- Closes the inside of a tram's steel side frame beside a bogie, below the windows, and stiffens it against racking.
- Datum: the middle of the bay, and heights from the car's zero plane.
- All inner faces of the frame are flush: posts begin 1,350 either side of the middle, a 60 wide post stands in the middle, a beam ends at 730 high, and a rail runs from 1,085 to 1,145.
- A steel platform for seats meets the wall, with its top at 720.
- With a full car the bay passes 28 kN of vertical shear.
- Leads for two outside lamps cross it at ±750, 965 high.
- Passengers' knees and bags touch it.
- Needed: 240 a year.

Without a plate, the bay would carry shear only by bending its posts. A flat sheet welded all round does it directly, and serves as the lining too. As the frame is steel, I use S235.

Buckling sets the thickness. At 3 mm, 28 kN over 403 of height gives 23 MPa, and the field between posts, 363 high from the lower weld to the rail, buckles at about 73. At 2 mm the stress would be 35 and the limit 32, so it would wrinkle.

The sheet is 2,746 long and runs from 722 to 1,125 high. It laps the end posts by 23 and the rail by 40, which leaves room for a fillet weld, and stops 2 above the platform for another. Two 36 mm holes pass the lamps' leads. Left bare, their cut edges would lie open to knees, bags and fingers, and would chafe the leads. So I have each hole deburred on both faces and painted with the plate, then closed with a rubber grommet for a 36 mm hole in 3 mm sheet, pierced for its leads. It is laser-cut and needs no folds.

The model, in build123d:

```python
"""Bogie bay plate."""

import math
from functools import cache
from build123d import *

BOGIE_Y = 3750
SILL_Z = 1115
DOUBLE_DOOR = (900, 2320)       # doorways, from the car's middle
SINGLE_DOOR = (5180, 6040)
FLOOR_Z = 440
PODIUM_Z = 720
SKIN_T = 3
S235 = "mild steel S235"
LIGHT = "#d5d7d6 paint"
PIECES = {}


def piece(**entry):
    """Enters the piece of a make_ function in the parts list."""
    def enter(make):
        name = make.__name__[5:].replace("_", " ").capitalize()
        PIECES[name] = entry if "bought" in entry else {"folder": make.__name__[5:], **entry}
        make = cache(make)
        make.title = name
        return make
    return enter


def made(material, finish, **more):
    return piece(material=material, finish=finish, **more)


ADD = Mode.ADD
CUT = Mode.SUBTRACT


def xyz(axis, along, u=0, v=0):
    """A point from its place along an axis and on the two other axes, in the order x, y, z."""
    return Vector({"x": (along, u, v), "y": (u, along, v), "z": (u, v, along)}[axis])


def rounded(corners):
    """A closed wire through corners (point, radius)."""
    ends, edges = [], []
    for k, (p, r) in enumerate(corners):
        a, b = (corners[k - 1][0] - p).normalized(), (corners[(k + 1) % len(corners)][0] - p).normalized()
        half = math.radians(a.get_angle(b)) / 2
        ends.append((p + a * (r / math.tan(half)), p + b * (r / math.tan(half))) if r else (p, p))
        if r:
            edges.append(Edge.make_three_point_arc(ends[-1][0], p + (a + b).normalized() * (r / math.sin(half) - r), ends[-1][1]))
    edges += [Edge.make_line(ends[k - 1][1], ends[k][0]) for k in range(len(ends)) if (ends[k - 1][1] - ends[k][0]).length > 1e-6]
    return Wire(edges)


def prism(axis, start, end, outline, mode=ADD, r=0):
    """Extrudes an outline of corners (u, v) or (u, v, radius) along an axis."""
    sketch = Face(rounded([(xyz(axis, start, *c[:2]), c[2] if len(c) > 2 else r) for c in outline]))
    extrude(sketch, end - start, dir=xyz(axis, 1), mode=mode)


def rect(u0, u1, v0, v1):
    return [(u0, v0), (u1, v0), (u1, v1), (u0, v1)]


def rounds(axis, start, end, d, spots=((0, 0),), mode=ADD):
    """Bosses of one diameter along an axis."""
    add([Solid.make_cylinder(d / 2, abs(end - start), Plane(xyz(axis, min(start, end), *s), z_dir=xyz(axis, 1))) for s in spots], mode=mode)


def holes(axis, start, end, d, spots=((0, 0),)):
    rounds(axis, start, end, d, spots, CUT)


def plate(outline, t, drilled=(), windows=(), r=0):
    """A flat piece on z = 0; drilled: (diameter, spots); windows: outlines."""
    with BuildPart() as p:
        prism("z", 0, t, outline, r=r)
        for window in windows:
            prism("z", 0, t, window, CUT, r=min(2 * t, 10))
        for d, spots in drilled:
            holes("z", 0, t, d, spots)
    return p.part


LEAD_HOLE = 12
PILLAR = (60, 80, 6)
PILLAR_Y = [DOUBLE_DOOR[0] - 40, DOUBLE_DOOR[1] + 40, SINGLE_DOOR[0] - 40, SINGLE_DOOR[1] + 40]
BAY_HALF = BOGIE_Y - PILLAR_Y[1] - PILLAR[1] / 2        # between the pillars beside a bogie
MARKER_Y, MARKER_Z = 750, 965


def pair(y):
    return [-y, y]


def marker_holes(ys, d=LEAD_HOLE):
    return [(d, [(y, MARKER_Z) for y in ys])]


def side_sheet(width, z0, z1, t=SKIN_T, **more):
    return plate(rect(2 - width / 2, width / 2 - 2, z0 + 2, z1 - 2), t, **more)


SHEAR_T = 3


def shear_plate(width, foot=FLOOR_Z, markers=()):
    """It lies on the inside of a bay, and laps its pillars and its sill rail."""
    return side_sheet(width + 50, foot, SILL_Z + 12, SHEAR_T, drilled=marker_holes(markers, 36) if markers else ())


@made(S235, LIGHT)
def make_bogie_bay_plate():
    """Its lead holes are deburred, painted and closed with pierced rubber grommets, which are not drawn"""
    return shear_plate(2 * BAY_HALF, PODIUM_Z, pair(MARKER_Y))


result = make_bogie_bay_plate()
```
